Two side plates carry the hinged tiller of a walk-behind glass lifter on its steering arm. 300 a year.

Datum: the tiller's pivot, a 12 mm bolt; forward and up are positive.
- The arm is a tube 60 mm wide and 50 mm high, its middle 70 mm below the pivot. One plate lies on each side.
- The tiller tube is 70 mm deep and centred on the pivot; with its washers it fills the 60 mm between the plates.
- It swings from upright to 60° back, and must stop at both ends against 16 mm sleeves on 10 mm bolts.
- An operator may lean on the grip, 500 mm above the pivot, with 500 N forward or back.
- Rain, knocks, and repair with ordinary spanners.

Pivot, arm bolts and both stops all lie in one plane, so a flat plate can hold them in true relation. It is 6 mm S355, laser-cut and painted, the same piece on both sides.

Two 10.3 mm holes, 25 mm ahead of and behind the pivot and 70 mm below it, bolt through the arm's middle and stop the plate from turning. A bent plate can be changed without cutting welds.

The front stop sits 43.1 mm forward and 45 mm up: half the tube, half the sleeve and 0.1 mm of play. The rear stop is its mirror image turned through 60°, at 60.5 mm back and 14.8 mm down.

A 500 N push at 500 mm puts 5.6 kN on a stop, or 2.8 kN per plate. In a 10 mm hole through 6 mm that is 47 MPa. The outline wraps each stop hole with a 15 mm radius.

The model, in FreeCAD:

```python
"""Tiller cheek."""

import math
import FreeCAD as App
import Part
from FreeCAD import Vector

TILLER_LIMIT = 60
TILLER_D = 70
TILLER_BOLTS = ((-25, -70), (25, -70))


class Lobe(tuple):
    """A circle (x, y, r) that an outline wraps round."""


def polar(r, degrees):
    return r * math.cos(math.radians(degrees)), r * math.sin(math.radians(degrees))


def heading(a, b):
    return math.degrees(math.atan2(b[1] - a[1], b[0] - a[0]))


def shifted(a, b):
    return a[0] + b[0], a[1] + b[1]


def tangent_arc(start, direction, end, end_direction):
    turn = direction.getAngle(end_direction)
    outward = (direction - end_direction).normalize()
    middle = (start + end) * 0.5 + outward * ((end - start).Length / 2 * math.tan(turn / 4))
    return Part.Arc(start, middle, end).toShape()


def outline(*points):
    """A face through sharp corners (x, y), rounded corners (x, y, r) and lobes."""
    if sum(a[0] * b[1] - b[0] * a[1] for a, b in zip(points, points[1:] + points[:1])) < 0:
        points = points[::-1]
    runs = []
    for a, b in zip(points, points[1:] + points[:1]):
        ra, rb = (c[2] if isinstance(c, Lobe) else 0 for c in (a, b))
        angle = heading(a, b) + math.degrees(math.asin((ra - rb) / math.dist(a[:2], b[:2])))
        runs.append([Vector(*shifted(a, polar(ra, angle - 90)), 0), Vector(*shifted(b, polar(rb, angle - 90)), 0), Vector(*polar(1, angle), 0)])
    for k, c in enumerate(points):
        if len(c) == 3 and not isinstance(c, Lobe):
            setback = c[2] * math.tan(runs[k - 1][2].getAngle(runs[k][2]) / 2)
            runs[k - 1][1] = runs[k - 1][1] - runs[k - 1][2] * setback
            runs[k][0] = runs[k][0] + runs[k][2] * setback
    edges = []
    for k, (start, end, direction) in enumerate(runs):
        if (start - runs[k - 1][1]).Length > 1e-6:
            edges.append(tangent_arc(runs[k - 1][1], runs[k - 1][2], start, direction))
        edges.append(Part.LineSegment(start, end).toShape())
    return Part.Face(Part.Wire(edges))


def holes(d, *spots):
    return [Part.makeCylinder(d / 2, 8, Vector(x, y, -1)) for x, y in spots]


STOP_SLEEVE = 16
TILLER_STOP = (TILLER_D + STOP_SLEEVE) / 2 + 0.1, 45
TILLER_STOPS = TILLER_STOP, polar(math.hypot(*TILLER_STOP), 180 - heading((0, 0), TILLER_STOP) + TILLER_LIMIT)

part = outline((-45, -90, 8), (45, -90, 8), Lobe((*TILLER_STOPS[0], 15)), (-30, 50, 20), Lobe((*TILLER_STOPS[1], 15))).extrude(Vector(0, 0, 6))
part = part.cut(holes(12.3, (0, 0)) + holes(10.3, *TILLER_BOLTS, *TILLER_STOPS))

result = part
Part.show(result)
```
